The cast base of a bench sander is open below and holds mains wiring. This part closes it. Positions are from the centre of the base, x along its length.

- It lies against four M4 bosses at (±90, ±58). The screws of the rubber feet pass through it there and clamp it.
- A fifth M4 boss is at (-66, -30). Its screw, on a toothed washer, must earth the part.
- Bench bolts up to 10 mm thick pass at (±94, 0).
- The opening at that level measures 199.6 x 135.6 mm, with 8 mm corner radii.
- The feet carry up to 130 N in all, straight through the part into the bosses.
- The machine stands in a dusty, sometimes damp garage.
- 20,000 are needed a year.

The part has to cover, conduct and resist rust, but hardly has to be stiff: the feet press it straight against the bosses. A flat sheet without flanges will do. I choose galvanised steel DX51D, 0.91 mm thick. Its zinc resists damp and conducts, so the earth screw needs no masked patch in a coat of paint.

The sheet is 198 x 131 mm with 7 mm corners. That leaves 0.8 mm at each end of the opening and 2.3 mm at each side. Five 4.5 mm holes take the M4 screws.

An 11 mm hole round a bench bolt at x = 94 would reach 99.5 mm, past the sheet's end at 99 mm. The bolt openings are therefore notches, open at the ends.

At 20,000 a year a compound die pays. It pierces and blanks in one stroke, which keeps the holes true to the outline.

The part in FreeCAD (millimetres):

```python
"""Bottom cover."""

import math

import FreeCAD as App
import Part
from FreeCAD import Vector

M4_HOLE = 4.5
BASE_L = 208
BASE_W = 144
FEET = [(x, y) for x in (-90, 90) for y in (-58, 58)]
BENCH_HOLES = [(-94, 0), (94, 0)]
BENCH_D = 10
FLOOR_T = 0.91
FLOOR_BOND = (-66, -30)  # the screw that earths the bottom cover
FLOOR_SIZE = (BASE_L - 10, BASE_W - 13, 7)

length, width, corner_r = FLOOR_SIZE


def slot(x, y, slot_l, slot_d):
    r = slot_d / 2
    h = (slot_l - slot_d) / 2
    z = -1
    a = Vector(x - h, y - r, z)
    b = Vector(x + h, y - r, z)
    c = Vector(x + h, y + r, z)
    d = Vector(x - h, y + r, z)
    outline = Part.Wire([
        Part.LineSegment(a, b).toShape(),
        Part.Arc(b, Vector(x + h + r, y, z), c).toShape(),
        Part.LineSegment(c, d).toShape(),
        Part.Arc(d, Vector(x - h - r, y, z), a).toShape(),
    ])
    return Part.Face(outline).extrude(Vector(0, 0, FLOOR_T + 2))


cover = Part.makeBox(length, width, FLOOR_T, Vector(-length / 2, -width / 2, 0))
corners = [e for e in cover.Edges if e.BoundBox.ZLength > FLOOR_T / 2]
cover = cover.makeFillet(corner_r, corners)

cutters = [
    Part.makeCylinder(M4_HOLE / 2, FLOOR_T + 2, Vector(x, y, -1))
    for x, y in FEET + [FLOOR_BOND]
]
cutters += [
    slot(x + math.copysign(5, x), y, 10 + BENCH_D + 1, BENCH_D + 1)
    for x, y in BENCH_HOLES
]
cover = cover.cut(cutters)

result = cover
Part.show(result)
```
